Three knuckles, 3,000 a year, hang an 8 kg steel cabinet door on fixed upright pins of 5 mm diameter, from which it can be lifted off. Measured from the thrust washer on which the knuckle rests, the pin stands 24.5 high; the inner face of the door's flange, to which the knuckle is fixed, lies 4.0 from the pin's axis, and the fixed half of the hinge leaves a radius of 6.4 free round that axis. Rain reaches the hinge, and a push of 35 N on the open door's edge against its stop puts 1,830 N sideways on the pins, which one knuckle may have to take alone.

Square bar of 7.94 has its centre 3.97 from each face. Laid flat on the flange, it puts a central bore on the pin's axis with no packing. S235 welds to the steel door, and the bar needs only sawing to 30 and drilling in a jig.

As the door turns, the bar's corners sweep a radius of 5.6, inside the free 6.4.

The bore is 5.2 wide, for 0.2 of play, and 26 deep. That is 1.5 more than the pin's height, so the door's weight rests on the washer and never on the pin's tip. It is blind: the closed top sheds rain and keeps the grease in.

The thinnest wall is 1.37. The pin is held only at its foot and bends away from the load, so the 1,830 N gather in the knuckle's lowest 5 or so, about one pin diameter. At the stop the pin presses toward the flange, which backs the wall between them. Even if the two walls beside the pin took it all, they would see 1,830 / (2 × 1.37 × 5) = 134 MPa, against a yield of 235 MPa for S235. The bore is masked when the door is coated.

The part in CadQuery (millimetres):

```python
"""Hinge knuckle. Square bar, welded inside the door's flange; its blind, greased bore covers the pin and sheds the rain."""

from math import radians, tan
import cadquery as cq

DRILL_ANGLE = 118
KNUCKLE_BAR, KNUCKLE_L, KNUCKLE_BORE = 7.938, 30, (5.2, 26)  # 5/16 inch square
KNUCKLE_POINT = KNUCKLE_BORE[0] / 2 / tan(radians(DRILL_ANGLE / 2))

bore = (
    cq.Workplane("XZ")
    .polyline([
        (0, 0),
        (KNUCKLE_BORE[0] / 2, 0),
        (KNUCKLE_BORE[0] / 2, KNUCKLE_BORE[1]),
        (0, KNUCKLE_BORE[1] + KNUCKLE_POINT),
    ])
    .close()
    .revolve(360, (0, 0, 0), (0, 1, 0))
)

knuckle = (
    cq.Workplane("XY")
    .box(KNUCKLE_BAR, KNUCKLE_BAR, KNUCKLE_L, centered=(True, True, False))
    .cut(bore)
)

result = knuckle
```
